- Right side of a cart's lift-on cover. It carries no structure, only its own weight and knocks.
- Datum: floor, and the cart's middle from front to rear. The base's top is at 128 mm.
- Roof sheets turn down to meet its upper edge: level at 1,080 mm from 39 to 6 mm in front of the middle, falling to 1,006 mm at the front and 947 mm at the rear.
- Front and rear panels lie against planes 183.5 mm from the middle. Their M4 screws pass through this part into posts behind. At the rear a shim, 2 mm nominal and 1 to 3 mm as needed, is glued to this part and fills the gap to the posts.
- Front screws: 11 mm in from the outer face, at 235, 460, 555, 685, 910 and 980 mm. Rear screws: 18 mm in, at 180, 420, 660 and 900 mm.
- Two 19 mm push buttons at 880 mm height, 60 mm either side of the middle.
- 120 a year.

The panels need something to clamp against, so the side is one 1.5 mm DC01 sheet with a flange folded inward at front and rear. Each flange is 28 mm wide, which puts its edge 10 mm beyond the rear screws' centres. The ten screw holes are 5.5 mm, giving M4 screws room to find the posts.

The upper edge follows the roof's turned-down eaves and is welded to them. The flanges stop at 995 and 935 mm, about 12 mm below that edge, so the weld runs along flat sheet. A 2 mm relief above each flange lets the bend end without tearing.

The button holes are 19.2 mm. Laser cutting and two bends need no special tool, and powder coat goes on after the cover is welded.

The model, in FreeCAD:

```python
"""Right skin: x runs rearward from the cart's middle, y up from the floor. Mirrored at the end, so z runs out of the cabinet, with the outer face at z = 0."""

import math
import FreeCAD as App
import Part
from FreeCAD import Vector


def cos(degrees):
    return math.cos(math.radians(degrees))


def tan(degrees):
    return math.tan(math.radians(degrees))


BASE_T = 8
SKIRT_H = 20
CASTOR_H = 100
BASE_Z = CASTOR_H + SKIRT_H + BASE_T
CAB_W, CAB_D, SKIN, BEND_R = 340, 370, 1.5, 1.5
RIDGE_Z, RIDGE_FRONT, RIDGE_REAR = 1105, -45, 2
FRONT_SLOPE = 27
REAR_SLOPE = 35
EAVE_DROP = 25
HOOD_Y = CAB_D / 2 - SKIN
RETURN_W, RELIEF = 28, 2  # the side skins' return flanges
FRONT_SCREW_X, FRONT_SCREW_Z = 159, (235, 460, 555, 685, 910, 980)
REAR_SCREW_Z = (180, 420, 660, 900)
BUTTONS = {"release button": (60, 880), "reset button": (-60, 880)}
BUTTON_D = 19
POST_X = 152
FRONT_POST_TOP = 1000
REAR_POST_TOP = 945


def on_top(z, points):
    return [Vector(x, y, z) for x, y in points]


def drill(shape, places, direction, d, depth):
    return shape.cut([Part.makeCylinder(d / 2, depth, place, direction) for place in places])


def channel(side, width, height, y):
    """Section of one bent-up edge of a sheet, with a strip of its web."""
    def point(inset, z):
        return Vector(side * (width / 2 - inset), y, z)

    def bend(radius):
        middle = r - radius * cos(45)
        return Part.Arc(point(r, r - radius), point(middle, middle), point(r - radius, r)).toShape()

    r = BEND_R + SKIN
    return Part.Face(Part.Wire([
        Part.makeLine(point(RELIEF_DEEP, 0), point(r, 0)),
        bend(r),
        Part.makeLine(point(0, r), point(0, height)),
        Part.makeLine(point(0, height), point(SKIN, height)),
        Part.makeLine(point(SKIN, height), point(SKIN, r)),
        bend(BEND_R),
        Part.makeLine(point(r, SKIN), point(RELIEF_DEEP, SKIN)),
        Part.makeLine(point(RELIEF_DEEP, SKIN), point(RELIEF_DEEP, 0)),
    ]))


def roof_z(y, depth=0):
    """Height of the roof, or of a surface so far under it."""
    return min(RIDGE_Z - depth, RIDGE_Z - (RIDGE_FRONT - y) * tan(FRONT_SLOPE) - depth / cos(FRONT_SLOPE), RIDGE_Z - (y - RIDGE_REAR) * tan(REAR_SLOPE) - depth / cos(REAR_SLOPE))


GABLE = [(y, roof_z(y, EAVE_DROP)) for y in (HOOD_Y, RIDGE_REAR - EAVE_DROP * tan(REAR_SLOPE / 2), RIDGE_FRONT + EAVE_DROP * tan(FRONT_SLOPE / 2), -HOOD_Y)]
RETURNS = [(-1, FRONT_POST_TOP - 5, FRONT_SCREW_X, FRONT_SCREW_Z), (1, REAR_POST_TOP - 10, POST_X, REAR_SCREW_Z)]  # side, top, screws
RETURN_HOLE, RELIEF_DEEP = 5.5, 5


def side_skin():
    """A gabled side with two return flanges: x runs rearward, y up, z into the cabinet."""
    outline = on_top(0, [(-HOOD_Y, BASE_Z), (HOOD_Y, BASE_Z)] + GABLE)
    skin = Part.Face(Part.makePolygon(outline + outline[:1])).extrude(Vector(0, 0, SKIN))
    for side, top, _, _ in RETURNS:
        corner = Vector(side * HOOD_Y - RELIEF_DEEP, 0, 0)
        skin = skin.cut(Part.makeBox(2 * RELIEF_DEEP, top + RELIEF, SKIN, corner))
    for side, top, x, heights in RETURNS:
        flange = channel(side, 2 * HOOD_Y, RETURN_W, BASE_Z).extrude(Vector(0, top - BASE_Z, 0))
        skin = skin.fuse(flange).removeSplitter()
        places = [Vector(side * HOOD_Y, z, CAB_W / 2 - x) for z in heights]
        skin = drill(skin, places, Vector(-side, 0, 0), RETURN_HOLE, SKIN)
    return skin


skin = side_skin()
skin = drill(skin, on_top(SKIN, BUTTONS.values()), Vector(0, 0, -1), BUTTON_D + 0.2, SKIN)

result = skin.mirror(Vector(0, 0, 0), Vector(0, 0, 1))
Part.show(result)
```
